- Purpose: hides and seals the ring of screws where a robot's arm tube enters its elbow housing.
- Seat: a turned step on the housing, 118 mm across and 10 mm wide. Datum is the mouth, where the step is open; at 10 mm a shoulder rises to 119 mm.
- Eight countersunk M4 screws lie 5.2 mm from the mouth. Their countersinks are 9.4 mm across, and the heads lie 0.2 mm below the surface.
- The arm tube beyond the mouth is 110 mm across.
- Nothing rubs on it. It sees dust, spatter and cleaning, and must come off by hand for service and go back on.
- Quantity: 100 a year.

It has to hold on without glue, since the screws under it are needed in service. A plain elastic ring does that: its free bore is 117 mm, 1 mm less than the seat, so it sits stretched by just under 1%.

The width is the full 10 mm of the step. The countersinks reach from 0.5 to 9.9 mm, so a narrower ring would leave them partly open.

Fitted, it measures 120 mm outside and stands 0.5 mm proud of the shoulder, where a finger can roll it off toward the thinner tube. The program draws this fitted outside together with the free bore, which shows a wall of 1.5 mm. The mould must make the wall 1 mm: 117 mm inside and 119 mm outside. Moulded as drawn, the ring would measure 121 mm fitted and stand 1 mm proud.

EPDM stands ageing and cleaning water. The ring is pressed in a simple mould and has no lip, as neither side turns against the other.

The part in FreeCAD (millimetres):

```python
"""Medium black band, drawn with its free bore and its fitted outside; the mould makes it 119 outside. The mouth lies on z = 0, the shoulder on z = -10."""

import FreeCAD as App
import Part
from FreeCAD import Vector

# The mouth of a link: it takes an output flange or a tube, held by radial countersunk screws under a rubber band.
outer = 119
band = 10  # width
seat_d = outer - 1

BAND_T, BAND_TIGHT = 1, 1

base = Vector(0, 0, -band)
outside = Part.makeCylinder((seat_d + 2 * BAND_T) / 2, band, base)
bore = Part.makeCylinder((seat_d - BAND_TIGHT) / 2, band, base)

result = outside.cut(bore)
Part.show(result)
```
